A crop-straddling robot stands on two arched ribs, one for each pair of wheels. Heights are from the ground, radii from the arch's centre at height 1,380.

- The outer skin's inner face is at radius 598, and 598 mm from the centre plane on the straight walls below. Reflectors lie at 550.
- Each foot rests at height 765 on a clamp whose 32 mm square tongue rises 90 mm, centred 578 mm from the centre plane. The tongue has M8 screws at heights 799 and 820, and 8 mm pins at 778 and 841, all along the robot.
- The skin is fixed at height 1,011 and at 8, 32, 56 and 88° above the horizontal on both sides. Equipment needs an M6 fixing inside at height 875.
- A 6 × 100 mm aluminium web, radii 494 to 594, is joined to one side and shares the load.
- Wheels pushing apart bend rib and web with 1,470 N m at the crown.
- 100 a year.

The tongues have to enter the feet, so a hollow square is the natural section. A 40 × 40 × 3 mm box has a 34 mm bore, 2 mm over the tongue, which suits an extrusion left as it comes. It fills radii 558 to 598, clear of the reflectors.

Alone it would reach about 288 MPa at the crown, past the 240 MPa yield of 6061-T6. With the web, the neutral axis moves to the box's inner wall and the box sees about 65 MPa. Welding lowers the yield beside the seams to about 115 MPa, which still leaves a factor of 1.8.

I roll one length to a 578 mm centreline radius, with a straight leg at each end. That stretches the outer wall by 20 / 578 = 3.5 %, so the box is rolled in the softer T4 temper and aged to T6 afterwards. Annealed tube won't do, as ageing alone doesn't harden it.

Holes come after welding, so that distortion doesn't shift them: ten of 4.1 mm for the skin's rivets, two of 9 mm for M6 rivet nuts, and through holes of 9 mm for the screws and 8 mm for the pins. The rivet holes are drilled through those in the skin, and the pin holes through box and tongue together once the screws are tight: with 2 mm of play in the bore, holes drilled apart wouldn't line up.

The part in CadQuery (millimetres):

```python
"""Hoop."""

import math

import cadquery as cq

HOOP_W = 40
HOOP_T = 3
HOOP_FOOT = 765
TONGUE_SCREWS = (799, 820)
TONGUE_PINS = (778, 841)
PIN_D = 8
SHELL_R = 600
SPRING = 1380
SKIN_T = 2
SKIN_IN = SHELL_R - SKIN_T
ROWS = [(1011, 0), (SPRING, 8), (SPRING, 32), (SPRING, 56), (SPRING, 88)]
DECK_SCREWS = (660, 875)
CLEAR = {3: 3.4, 4: 4.5, 5: 5.5, 6: 6.6, 8: 9, 12: 13}  # ISO 273 clearance holes
RIVET_NUT = {4: (6, 9, 1, 8.7, 4.5), 6: (9, 13, 1.5, 14, 6.5)}  # hole, head, head's height, depth as set, thread
RIVET_HOLE = 4.1


def on_arch(station, radius):
    """A workplane on the near half of the arch, its z pointing outward."""
    height, angle = station[0], math.radians(station[1])
    out = (0, -math.cos(angle), math.sin(angle))
    return cq.Workplane(cq.Plane((0, 0, height), (1, 0, 0), out)).workplane(offset=radius)


def cross_holes(heights, d):
    """Holes along x through both legs."""
    places = [(way * r, z) for way in (-1, 1) for z in heights]
    return cq.Workplane("YZ").pushPoints(places).circle(d / 2).extrude(HOOP_W / 2, both=True)


r = SKIN_IN - HOOP_W / 2
path = (
    cq.Workplane("YZ")
    .moveTo(-r, HOOP_FOOT)
    .lineTo(-r, SPRING)
    .threePointArc((0, SPRING + r), (r, SPRING))
    .lineTo(r, HOOP_FOOT)
)
profile = (
    cq.Sketch()
    .rect(HOOP_W, HOOP_W)
    .vertices()
    .fillet(HOOP_T)
    .reset()
    .rect(HOOP_W - 2 * HOOP_T, HOOP_W - 2 * HOOP_T, mode="s")
)
hoop = cq.Workplane("XY", origin=(0, -r, HOOP_FOOT)).placeSketch(profile).sweep(path)

# rivet nut and rivet holes of the near half, then the same on the far half
holes = (
    cq.Workplane("XZ", origin=(0, HOOP_W - SKIN_IN + 1, DECK_SCREWS[1]))
    .circle(RIVET_NUT[6][0] / 2)
    .extrude(HOOP_T + 2)
)
for row in ROWS:
    holes = holes.union(on_arch(row, SKIN_IN + 1).circle(RIVET_HOLE / 2).extrude(-(HOOP_T + 2)))
hoop = hoop.cut(holes).cut(holes.rotate((0, 0, 0), (0, 0, 1), 180))

hoop = hoop.cut(cross_holes(TONGUE_SCREWS, CLEAR[8])).cut(cross_holes(TONGUE_PINS, PIN_D))

result = hoop
```
